Power enters a servo motor through a round receptacle, which needs a housing between it and the motor frame. Heights are from the frame's flat top, other positions from the receptacle's centre.

- Frame: M3 threads on a 29.36 mm square. A lead opening, 20 mm wide, runs from 1.7 to 17.1 mm behind the centre. An earth screw, 9 mm across with its washer and 5.2 mm high, sits 12 mm to one side and 4 mm forward.
- Receptacle: 38.1 mm square flange on the same four screws, a 29.4 mm panel hole, contacts reaching 10 mm below the flange.
- Six leads are soldered with the receptacle lifted, then folded inside.
- The housing must be earthed to the frame through its own joint. Both joints carry gaskets, 0.8 mm thick when squeezed, for IP67.
- Room: 32 mm high and 23 mm behind the centre.
- 10,000 a year.

A gasket would insulate this box from the frame, yet it has to be earthed there. Four round lands, 5.2 mm across and 0.8 mm high, stand out of its underside round the screws. Left unpainted, they touch the frame through the gasket, and they also stop the screws from crushing it. The frame must be bare under them too.

The box is a die casting in A380, 39.4 mm square, just over the receptacle's flange. Its foot, 5.5 mm high, reaches 2 mm further forward. Walls of 2.4 mm leave a room 34.6 mm wide at the bottom. Its rear wall begins at 17.3 mm, just beyond the lead opening at 17.1 mm.

Bosses of 4.3 mm radius in the corners surround the screw holes, so the long screws pass outside the sealed room. They also stay clear of the earth screw.

At 19 mm high, the box leaves about 10 mm under the contacts for the folded leads. Walls are drafted for the die, and the screw holes are drilled in a jig.

CAD program (CadQuery, mm):

```python
"""Connector box.

z = 0 is its underside, 0.8 above the frame's top, where the lands end. y runs to the rear, so the foot is at the front.
"""

import cadquery as cq

DRAFT = 1
CORE_DRAFT = 2
GASKET_GAP = 0.8
BOX = 39.4
BOX_H = 19
BOX_WALL = 2.4
BOX_CORNER = 2
BOX_FOOT = 2
BOX_FOOT_H = 5.5
BOX_BOSS_R, EARTH_LAND_D = 4.3, 5.2  # four bare lands reach through the gasket: they earth the box on the frame, and limit the squeeze
POWER_PITCH = 29.36
POWER_HOLE = 29.4
M3_CLEAR = 3.4


def slab(width, depth, corner):
    return cq.Sketch().rect(width, depth).vertices().fillet(corner)


def box_room():
    boss = BOX - POWER_PITCH + 2 * BOX_BOSS_R
    return (
        cq.Sketch()
        .rect(BOX - 2 * BOX_WALL, BOX - 2 * BOX_WALL)
        .rarray(BOX, BOX, 2, 2)
        .rect(boss, boss, mode="s")  # screw bosses
        .reset()
        .vertices("not (>X or <X or >Y or <Y)")
        .fillet(BOX_BOSS_R)
        .reset()
        .vertices(">X or <X or >Y or <Y")
        .fillet(1.2)
        .reset()
    )


def box_casting():
    foot_depth = BOX / 2 + BOX_FOOT
    foot = (
        cq.Workplane("XY", origin=(0, -foot_depth / 2, 0))
        .placeSketch(slab(BOX, foot_depth, BOX_CORNER))
        .extrude(BOX_FOOT_H, taper=DRAFT)
        .faces(">Z")
        .edges()
        .chamfer(1.4)
    )
    body = (
        cq.Workplane("XY")
        .placeSketch(slab(BOX, BOX, BOX_CORNER))
        .extrude(BOX_H, taper=DRAFT)
        .faces(">Z")
        .edges()
        .fillet(0.4)
    )
    lands = (
        cq.Workplane("XY")
        .workplane(invert=True)
        .rarray(POWER_PITCH, POWER_PITCH, 2, 2)
        .circle(EARTH_LAND_D / 2)
        .extrude(GASKET_GAP, taper=CORE_DRAFT)
    )
    room = (
        cq.Workplane("XY")
        .placeSketch(box_room())
        .extrude(BOX_H - BOX_WALL, taper=CORE_DRAFT)
        .faces(">Z")
        .edges()
        .fillet(0.5)
    )
    power_hole = (
        cq.Workplane("XY", origin=(0, 0, BOX_H))
        .workplane(invert=True)
        .circle(POWER_HOLE / 2)
        .extrude(BOX_WALL, taper=-5)
    )
    return foot.union(body).union(lands).cut(room).cut(power_hole)


screw_holes = (
    cq.Workplane("XY")
    .rarray(POWER_PITCH, POWER_PITCH, 2, 2)
    .circle(M3_CLEAR / 2)
    .extrude(BOX_H, both=True)
)

result = box_casting().cut(screw_holes)
```
